- One pin for ten places in a vacuum valve's mechanism: link joints, a stop, roller pins and two wheel axles.
- Holes are 4.0 mm. The parts on the pin, with their side play, take up 10.4 mm.
- Hardest joint: a 4 mm link between two 3 mm links whose middles are 3.65 mm off centre. It carries up to 1,800 N if the mechanism jams at full air pressure.
- It must come apart for service. Stock clips are DIN 6799, size 3.2, 0.6 mm thick.
- On the axles, the pin's outer end sits in a wheel's recess, 6.5 mm across and 0.9 mm deep. It must keep the wheel from touching a wall about 1.2 mm from the recess's floor (1.3 mm as broached, less 0.1 mm that the case's welds draw it in).
- Runs dry, in vacuum, up to 150 °C.
- 4,000 a year.

Bending in the jammed joint decides the material. Half the load on each side, 900 N × 2.65 mm, gives 2,385 N·mm, or about 390 MPa in a 3.96 mm shank. Soft 304 would bend; 17-4PH aged to H1025 yields at about 1,000 MPa. A DLC coating lets it run without grease.

The pin is turned from bar in one chucking. The 3.96 mm shank has 0.04 mm of play in its holes. A head at one end means only one clip per joint. It is 6 mm across to enter the wheel's recess, and 1 mm thick, so it stands 0.1 mm proud of the wheel. The smooth head then touches the wall first, with about 0.2 mm to spare.

The clip's groove is 3.2 mm in diameter and 0.7 mm wide. It starts 10.4 mm from the head, outside the loaded length, and 1 mm of chamfered shank remains beyond it.

The part in CadQuery (millimetres):

```python
"""Link pin."""

import cadquery as cq

EDGE, PLAY, SIDE = 0.3, 0.04, 0.1      # edge break; running play on a diameter; play beside a link
PIN_D = 4
PIN_HEAD = 6
PIN_HEAD_T = 1
PIN_TAIL = 1
CLIP_GROOVE = 3.2
CLIP_SLOT = 0.7
THIN = 3
THICK = 4
GRIP = THICK + 2 * THIN + 4 * SIDE

grip = GRIP

end = grip + CLIP_SLOT + PIN_TAIL

# groove for DIN 6799 3.2
groove = (
    cq.Workplane("XY", origin=(0, 0, grip))
    .circle(PIN_HEAD / 2)
    .circle(CLIP_GROOVE / 2)
    .extrude(CLIP_SLOT)
)

result = (
    cq.Workplane("XY")
    .circle(PIN_HEAD / 2)
    .extrude(-PIN_HEAD_T)
    .union(cq.Workplane("XY").circle((PIN_D - PLAY) / 2).extrude(end))
    .faces(">Z")
    .edges()
    .chamfer(EDGE)
    .cut(groove)
)
```
